A parallelogram of two links keeps the outer part of a lifting arm level. Welding errors will tilt it, so the lower link's root pin must be adjustable. One of your pieces goes on each outer face of the head and holds that pin.

Take the lower pin as origin. The upper pin is 130 mm straight above and fixed. Both are Ø24.98. The lower pin's bushes pass the head through holes with 2 mm of play all round. Two M12 screws, 23 mm below the lower pin, push from left and right; their blocks stand 56 mm apart. The head's top is 90 mm above the upper pin.

The lower link presses on its pin with about 16 kN when level and 19 kN when it slopes at 30°, of which 16 kN stay horizontal. Two pieces share this. Any slack here grows about twentyfold at the wrist. Yearly need: 80.

The plate is a short lever: it hangs on the upper pin, carries the lower one, and two screws set its foot. Moving the lower pin 2 mm over the 130 mm spacing tilts the arm by 0.9°, or about 38 mm at 2.5 m.

Each plate takes 8 kN of horizontal force from the link. The screw holds 8 x 130 / 153 = 6.8 kN of it, which bends the plate at the lower pin by only about 17 MPa. The shape is a 70 mm wide slot form, 205 mm long and 15 mm thick, which also keeps the pressure in the pin's hole near 25 MPa with the links at 30°.

A 40 mm wide tab runs 34 mm below the lower pin, so the screws meet straight edges with room to move between their blocks.

S355 plate is laser cut, and the two Ø25 holes are drilled and reamed, because slack there would show at the wrist.

CAD program (build123d, mm):

```python
"""Levelling plate. Hangs on the upper pin and holds the lower one; two screws set its tab."""

from build123d import *

B3305 = (25, 62, 25.4)
PIVOT_GAP = 130
LEVEL_W = 70
LEVEL_T = 15
LEVEL_ABOVE = 20
LEVEL_TAB = 40
LEVEL_SCREW_DROP = 23
PIN_D = B3305[0]

top, foot = PIVOT_GAP + LEVEL_ABOVE + LEVEL_W / 2, -LEVEL_ABOVE
with BuildPart() as part:
    with BuildSketch():
        with Locations((0, (top + foot) / 2)):
            SlotOverall(top - foot, LEVEL_W, rotation=90)
        with Locations((0, -LEVEL_SCREW_DROP / 2)):
            RectangleRounded(LEVEL_TAB, LEVEL_SCREW_DROP + 22, 4)
    extrude(amount=LEVEL_T)
    with Locations((0, 0), (0, PIVOT_GAP)):
        Hole(PIN_D / 2)

result = part.part
```
